Beside the seat of a low work cart, the rider needs a grip to sit down and stand up by. It is also used to lift the empty cart. Datum: top of the 20 mm wide frame rail, z up, x outward from the rail's middle, y along the rail.

- The grip stands over a metal saddle that holds a footrest tube: 44 wide, 30 high, from y = -72 to 38. The tube leaves it toward -y.
- The saddle has upright 4.5 mm holes at x = ±17, y = -52 and 26, open from below for M4 screws. Two domed bolt heads, under 3 mm high, stand on it at x = 0 in the same rows.
- The saddle should be hidden from outside and behind.
- Loads: 490 N down, half a rider's weight, or 200 N up.
- Bare or gloved hand, damp air.
- 20 a year.

Grip and saddle cover can be one piece if it is printed: a hollow underneath, a hand opening above and sunk fixings would need a costly mould with slides. I choose sintered PA12.

The body is 160 mm long and 56 mm wide. Its hollow is 45 mm wide and 30 mm high, open toward the tube and closed behind by a 5 mm wall. The outer wall reaches 11 mm below the rail's top and hides the joint.

The opening is 138 mm long and 37 mm high in the middle, enough for a gloved hand, with 4 mm rounded edges. Its floor slopes away on both faces. The bar above is 10 mm thick: 490 N in the middle of 138 mm give 17 N m if the ends are free, about 19 MPa, less than half of what the nylon bears.

Four 5 mm holes in the hollow's roof take M4 inserts, so the screws come from below and the hand finds none. Two shallow recesses clear the bolt heads. A small eye sits at the front of the skirt.

The part in build123d (millimetres):

```python
"""Right handle. Its origin is on top of the end rail; +X is outward."""

import math
from build123d import *

SIDES = (-1, 1)
SADDLE_W = 44
SADDLE_H = 30
SADDLE_Y = -133
SADDLE_BOLTS = (-35, 43)
WING_X = 17
HANDLE_W, HANDLE_L, HANDLE_Y = 56, 160, -116
HANDLE_SHOULDER, HANDLE_CROWN, HANDLE_FLOOR, HANDLE_POST, HANDLE_BAR, HANDLE_SKIRT = 67, 85, 38, 11, 10, 11
HANDLE_BEVEL, HANDLE_EDGE_R, HAND_CORNER_R, HAND_EDGE_R, HANDLE_BACK_WALL = 4, 3, 10, 4, 5
SCOOP_ENDS, SCOOP_MIDDLE, SCOOP_SLOPE = 36, 26, 35  # the floor of the opening falls away to a sagging edge on both faces
EYE_X, EYE_T, EYE_D = 19, 4, 6
INSERT_HOLE, INSERT_L = 5, 6  # M4 inserts
HANDLE_SCREWS = [(s * WING_X, SADDLE_Y + y - HANDLE_Y) for s in SIDES for y in SADDLE_BOLTS]

half, hand, room = HANDLE_L / 2, HANDLE_L / 2 - HANDLE_POST, SADDLE_W / 2 + 0.5
with BuildPart() as handle:
    with BuildSketch(Plane.YZ):
        with BuildLine():
            Polyline((-half, HANDLE_SHOULDER), (-half, -HANDLE_SKIRT), (half, -HANDLE_SKIRT), (half, HANDLE_SHOULDER))
            ThreePointArc((half, HANDLE_SHOULDER), (0, HANDLE_CROWN), (-half, HANDLE_SHOULDER))
        make_face()
    extrude(amount=HANDLE_W / 2, both=True)
    chamfer(handle.edges().filter_by(Axis.Z), HANDLE_BEVEL)
    fillet(handle.faces().filter_by(GeomType.CYLINDER)[0].edges(), HANDLE_EDGE_R)
    with BuildSketch(Plane.YZ) as opening:
        with BuildLine():
            Polyline((-hand, HANDLE_SHOULDER - 4), (-hand, HANDLE_FLOOR), (hand, HANDLE_FLOOR), (hand, HANDLE_SHOULDER - 4))
            ThreePointArc((hand, HANDLE_SHOULDER - 4), (0, HANDLE_CROWN - HANDLE_BAR), (-hand, HANDLE_SHOULDER - 4))
        make_face()
        fillet(opening.vertices(), HAND_CORNER_R)
    extrude(amount=HANDLE_W, both=True, mode=Mode.SUBTRACT)
    fillet([e for f in handle.faces().filter_by(Axis.X) for w in f.inner_wires() for e in w.edges()], HAND_EDGE_R)
    with BuildSketch(Plane.YZ.offset(HANDLE_W / 2)) as scoop:
        with BuildLine():
            Polyline((-hand, SCOOP_ENDS), (-hand, HANDLE_FLOOR + 2 * HAND_CORNER_R), (hand, HANDLE_FLOOR + 2 * HAND_CORNER_R), (hand, SCOOP_ENDS))
            ThreePointArc((hand, SCOOP_ENDS), (0, SCOOP_MIDDLE), (-hand, SCOOP_ENDS))
        make_face()
        fillet(scoop.vertices().group_by(Axis.Y)[0], HAND_CORNER_R)
    slope = extrude(amount=SCOOP_ENDS / 2, dir=(-math.sin(math.radians(SCOOP_SLOPE)), 0, math.cos(math.radians(SCOOP_SLOPE))), mode=Mode.PRIVATE)
    add([slope, slope.mirror(Plane.YZ)], mode=Mode.SUBTRACT)
    with Locations((room, 0, 0)):  # only the outer wall reaches down past the rail
        Box(HANDLE_W, HANDLE_L + 2, HANDLE_SKIRT, align=(Align.MAX, Align.CENTER, Align.MAX), mode=Mode.SUBTRACT)
    with Locations((0, half - HANDLE_BACK_WALL, 0)):
        Box(2 * room, HANDLE_L, SADDLE_H, align=(Align.CENTER, Align.MAX, Align.MIN), mode=Mode.SUBTRACT)
    with BuildSketch(Plane.XZ.offset(half)):  # the eye at the front of the skirt
        with Locations((EYE_X, -HANDLE_SKIRT / 2)):
            RectangleRounded(HANDLE_SKIRT, HANDLE_SKIRT, 1)
    extrude(amount=-EYE_T)
    with Locations(Plane((EYE_X, -half, -HANDLE_SKIRT / 2), z_dir=(0, 1, 0))):
        Hole(EYE_D / 2, EYE_T)
    with Locations(*[(0, SADDLE_Y + y - HANDLE_Y, SADDLE_H) for y in SADDLE_BOLTS]):
        Hole(12 / 2, 3.5)
    with Locations(*[(x, y, SADDLE_H) for x, y in HANDLE_SCREWS]):
        Hole(INSERT_HOLE / 2, INSERT_L + 0.8)

result = handle.part
```
